This gear links a motor's worm to the gear on a wheel's shaft, in a greased, closed case: 31 to 1 from the worm, then 4 to 1.

It turns freely on a fixed steel pin of 3 mm. Heights run along the pin from the gear's lower end. Bosses 7.4 mm across bound it at -0.2 and 14.2 mm.

The output gear has 48 teeth of module 1, 20 degrees, profile shift -0.55. Its axis is 30 mm away, and its teeth lie from 0.5 to 7 mm. Below 7.5 mm only the meshing teeth fit.

The worm has one right-hand start of module 0.8 and a pitch diameter of 6.4 mm. It crosses at right angles at 11 mm height, 15.6 mm from the pin.

Torque is 0.25 N m, with peaks of 0.5, at about 210 rpm. Warm, perhaps damp. 200,000 a year.

Two meshes on one pin call for one piece, so that no joint has to carry the 0.25 N m between them. Acetal runs on steel with little wear and hardly swells in damp air.

The pinion has 12 teeth and is 8 mm high, so it overlaps its mate at both ends. A profile shift of +0.4 thickens its small teeth at the root. Above it the worm wheel has 31 teeth over 6 mm, centred on the worm. At its pitch radius of 12.4 mm the worm pushes with 0.25/0.0124 = 20 N.

A dish 3.6 mm deep in the top face leaves rim, web and hub between 2.1 and 2.4 mm thick, so the wheel shrinks evenly and stays round. The bore is 3.12 mm, for a free fit.

The whole gear is injection moulded, teeth and all, in a mould that parts where pinion and worm wheel meet. The worm wheel's teeth slant by 7.1 degrees, which over their 6 mm is a turn of 3.5 degrees. All else in their half of the mould is round, so once the other half has drawn off the pinion, the gear turns out as it is ejected. Hobbing them would add a step to 200,000 gears a year, and its blank would have a rim 4 mm thick, which shrinks less evenly.

The model, in build123d:

```python
"""Compound gear."""

import math
from build123d import *

SPUR_M = 1
PINION_TEETH = 12
PINION_SHIFT = 0.4
WORM_M, WORM_TEETH, WORM_PITCH_D, BACKLASH = 0.8, 31, 6.4, 0.12  # 124 to 1 in all: the wheel idles at 72 rpm
PINION_FILLET = 0.25
WORM_WHEEL_FILLET = 0.3
WORM_WHEEL_LEAD = math.pi * WORM_TEETH * WORM_PITCH_D  # of its helical teeth, which slant at the worm's lead angle
PIN_ANGLE = -50
PIN_D = 3
PINION_H = 8
WORM_WHEEL_H = 6
WORM_WHEEL_DISH = (3.7, 9.2, 3.6)


def tan(angle):
    return math.tan(math.radians(angle))


def profile(points):
    """A half section through points (radius, height)."""
    with BuildSketch(Plane.XZ) as section:
        Polygon(*points, align=None)
    return section.sketch.face()


def turned(points, at=(0, 0)):
    """A half section revolved about an upright axis."""
    with BuildPart() as body:
        revolve(profile(points), Axis.Z)
    return body.solid().moved(Location((*at, 0)))


def seat(d, mouth, floor, lead_in=0.5, draft=0.0):
    """A blind hole with a lead-in, d across at its floor."""
    r, way = d / 2, math.copysign(lead_in, floor - mouth)
    return turned([(0, mouth), (r + 0.5, mouth), (r + abs(floor - mouth) * tan(draft), mouth + way), (r, floor), (0, floor)])


def teeth(module, count, shift, root_fillet, z, turn=0.0):
    """The outline of an involute gear of 20 degrees with rounded roots, with a tooth at that turn from +X."""
    pitch = module * count / 2
    base, root, tip = pitch * math.cos(math.radians(20)), pitch + module * (shift - 1.25), pitch + module * (shift + 1)
    thickness = module * (math.pi / 2 + 2 * shift * tan(20)) - BACKLASH
    centre, form = root + root_fillet, root + 0.9 * root_fillet  # radii of the fillet's centre, and of its end on the flank
    start = max(base, form)

    def involute(r):
        return math.tan(math.acos(base / r)) - math.acos(base / r)

    def half_tooth(r):
        return thickness / (2 * pitch) + involute(pitch) - involute(max(r, base))

    def polar(r, angle):
        return Vector(r * math.cos(angle), r * math.sin(angle), z)

    def on_flank(r, middle, side):
        return polar(r, middle + side * half_tooth(r))

    def on_root(middle, side):
        return polar(root, middle + side * (half_tooth(centre) + root_fillet / centre))

    edges, step = [], 2 * math.pi / count
    for a in (math.radians(turn) + k * step for k in range(count)):
        for side in (-1, 1):
            foot = on_root(a, side)
            edges += [Edge.make_tangent_arc(foot, Vector(side * foot.Y, -side * foot.X), on_flank(form, a, side)),
                      Edge.make_three_point_arc(*(on_flank(r, a, side) for r in (start, (start + tip) / 2, tip)))]
            if form < base:
                edges.append(Edge.make_line(on_flank(form, a, side), on_flank(base, a, side)))
        edges += [Edge.make_line(on_flank(tip, a, -1), on_flank(tip, a, 1)), Edge.make_line(on_root(a, 1), on_root(a + step, -1))]
    return Face(Wire(edges))


# Pinion and worm wheel in one; the wheel's teeth slant at the worm's lead angle, right hand
top, (r0, r1, depth) = PINION_H + WORM_WHEEL_H, WORM_WHEEL_DISH
twist = 360 * WORM_WHEEL_H / WORM_WHEEL_LEAD
with BuildPart() as dish:
    with BuildSketch(Plane.XZ) as section:
        Polygon((r0, top), (r0 + 0.1, top - depth), (r1 - 0.1, top - depth), (r1, top), align=None)
        fillet(section.vertices().group_by(Axis.Y)[0], 0.8)
    revolve(axis=Axis.Z)
with BuildPart() as gear:
    extrude(teeth(SPUR_M, PINION_TEETH, PINION_SHIFT, PINION_FILLET, 0), PINION_H)
    loft([teeth(WORM_M, WORM_TEETH, 0, WORM_WHEEL_FILLET, z, 90 - PIN_ANGLE + side * twist / 2) for side, z in ((-1, PINION_H), (1, top))], ruled=True)
    add([dish.part, seat(PIN_D + 0.12, 0, top)], mode=Mode.SUBTRACT)

result = gear.part
```
